When a pallet shuttle changes direction, cams push a pair of wheels down through a bought cam follower, and this bracket joins the follower to the wheels' gear case. Positions are from the middle of the line between the two axles. The follower's M12 x 1.5 stud, 25 mm long with 12 mm of plain shank, sits 28 mm toward the shuttle's middle and 30 mm down; its collar seats 40 mm out from the case. The roller is 32 mm in diameter and runs 1 mm off that seat, 14 mm wide. The case has 11 mm holes at ±10 mm, 29 mm down, and 8 mm pins, 8 mm proud, at ±42 mm, 33 mm down. The case's lower edge is 41 mm down. The cam pushes down with up to 5.5 kN. A chain passes above, 13 mm below the axle line at the middle and 19 mm below it 50 mm inward, and may sag further. The rail is 65 mm down. Half of the 600 a year are mirror-image places.

The roller's middle is 48 mm out from the case, so 5.5 kN tips the bracket with 264 N m. Two M10 screws at the case's holes hold it. The bracket reaches 4 mm below the case, so it tips about the case's lower edge. The screws sit 12 mm above that, which gives each about 11 kN, well within an M10's preload. The two pins take the downward push and the twist from the offset stud.

It is milled from S235 as one 100 x 26 x 40 mm block. The follower turns only 1 mm off its face, in front of one screw, so the screw heads are sunk 11 mm.

The top lies 19 mm below the axles. At the inner end the chain comes down to that height, so both ends slope away by 7 mm. A stud hole on each side of the middle makes the bracket symmetrical, and one part fits all four places.

CAD program (build123d, mm):

```python
"""Follower bracket.

X and Y start at the middle of the line between the axles, with Y up. Z starts at the shuttle's end face and points outward:
the case's face lies at Z = -103, and the follower's seat at Z = -143.
"""

from typing import NamedTuple
from build123d import *

FAIRING_T = 42
WHEEL_D = 130
AISLE_PAIR = 280
LANE_Z = WHEEL_D / 2
AISLE_Z = LANE_Z + 4
GEAR_W = 18
SHOULDER_W = 3
GEAR_NOSE = 2
B6205 = (25, 52, 15)
B6305 = (25, 62, 17)
LIP = 3
PLATE_OUT = -FAIRING_T
HUB_NOSE = PLATE_OUT - LIP
GEAR_OUT = HUB_NOSE - B6305[2]
GEAR_IN = GEAR_OUT - GEAR_NOSE - GEAR_W
SHOULDER_IN = GEAR_IN - SHOULDER_W
AXLE_IN = SHOULDER_IN - B6205[2]
CASE_BACK = AXLE_IN - LIP
CASE_BOLTS = [(-10, -29), (10, -29)]
BRACKET_DOWELS = [(-42, -33), (42, -33)]
DOWEL_SLIP = 8.04  # a dowel is pressed into one piece, and slides into an oversize reamed hole in the other
STRIP_X = 252
LIFT_Z = 80
WHEEL_CAM_R = 25
CAM_ROLLER = dict(d=32, wide=14, stud=12, reach=25, shank=12, flange=18)  # KRV32
WHEEL_ROLLER_Z = LIFT_Z - WHEEL_CAM_R - CAM_ROLLER["d"] / 2
BRACKET_HALF, BRACKET_LOW, BRACKET_TOP, BRACKET_T, BRACKET_EASE = 50, -45, -19, 40, (26, 7)  # its ends fall away under the chain
PITCH = {3: 0.5, 4: 0.7, 5: 0.8, 6: 1, 8: 1.25, 10: 1.5, 12: 1.5, 16: 1.5}
CLEAR = {3: 3.4, 4: 4.5, 5: 5.5, 6: 6.6, 8: 9, 10: 11}
COUNTERBORE = {5: 10, 6: 11, 8: 14, 10: 17}
SUNK_HEAD = {5: 11.2, 6: 13.44, 8: 17.92}
LEAD_IN = 0.5
UP = (0, 0, 1)
DOWN = (0, 0, -1)
HIGH = (Align.CENTER, Align.CENTER, Align.MAX)
SIDES = (-1, 1)


class Holes(NamedTuple):
    """A pattern of like holes. kind: drill, clear, tap, ream, bore, seat, counterbore or countersink; d is the screw's size where one goes in."""

    kind: str
    d: float
    at: list
    way: tuple
    depth: float
    through: bool = True
    sunk: float = 0


def level(points, z):
    return [(x, y, z) for x, y in points]


def both(points):
    """The points and their mirror images across X = 0."""
    return [(s * p[0], *p[1:]) for s in SIDES for p in points]


def mouths(holes):
    return [Location(Plane(p, z_dir=-Vector(holes.way))) for p in holes.at]


def drill(table):
    """Cuts a table of holes into the part that is being built."""
    for h in table.values():
        r = (CLEAR[h.d] if h.kind in ("clear", "counterbore", "countersink") else h.d) / 2
        with Locations(*mouths(h)):
            Cylinder(r, h.depth, align=HIGH, mode=Mode.SUBTRACT)
            if h.kind == "tap" and not h.through:
                Cylinder(r - PITCH[h.d] / 2, h.depth + 2 * PITCH[h.d], align=HIGH, mode=Mode.SUBTRACT)
            if h.kind == "ream" and not h.through:
                Cylinder(r - 0.1, h.depth + 1, align=HIGH, mode=Mode.SUBTRACT)
            if h.kind == "counterbore":
                Cylinder(COUNTERBORE[h.d] / 2, h.sunk, align=HIGH, mode=Mode.SUBTRACT)
            if h.kind == "countersink":
                Cone(r, SUNK_HEAD[h.d] / 2, SUNK_HEAD[h.d] / 2 - r, align=HIGH, mode=Mode.SUBTRACT)
            if h.kind in ("seat", "ream"):
                Cone(r, r + LEAD_IN, LEAD_IN, align=HIGH, mode=Mode.SUBTRACT)


def outline(points, r=0):
    """A polygon, with all its corners rounded if r is given."""
    with BuildSketch(mode=Mode.PRIVATE) as s:
        with BuildLine():
            Polyline(*points, close=True)
        make_face()
        if r:
            fillet(s.vertices(), r)
    return s.sketch


def raise_from(sketch, z0, z1, mode=Mode.ADD):
    extrude(Pos(0, 0, z0) * sketch, amount=abs(z1 - z0), dir=(0, 0, 1 if z1 > z0 else -1), mode=mode)


BRACKET_BACK = CASE_BACK - BRACKET_T
BRACKET_STUD = (AISLE_PAIR - STRIP_X, WHEEL_ROLLER_Z - AISLE_Z)
BRACKET_HOLES = {
    "studs": Holes("tap", CAM_ROLLER["stud"], level(both([BRACKET_STUD]), BRACKET_BACK), UP, CAM_ROLLER["reach"] + 3, False),
    "shanks": Holes("ream", CAM_ROLLER["stud"], level(both([BRACKET_STUD]), BRACKET_BACK), UP, CAM_ROLLER["shank"] + 1, False),
    "bolts": Holes("counterbore", 10, level(CASE_BOLTS, BRACKET_BACK), UP, BRACKET_T, sunk=11),
    "dowels": Holes("ream", DOWEL_SLIP, level(BRACKET_DOWELS, CASE_BACK), DOWN, BRACKET_T)}


def bracket_sketch():
    half = [(BRACKET_HALF, BRACKET_LOW), (BRACKET_HALF, BRACKET_TOP - BRACKET_EASE[1]), (BRACKET_HALF - BRACKET_EASE[0], BRACKET_TOP)]
    return outline(half + [(-x, y) for x, y in half[::-1]])


with BuildPart() as bracket:
    raise_from(bracket_sketch(), BRACKET_BACK, CASE_BACK)
    drill(BRACKET_HOLES)

result = bracket.part
```
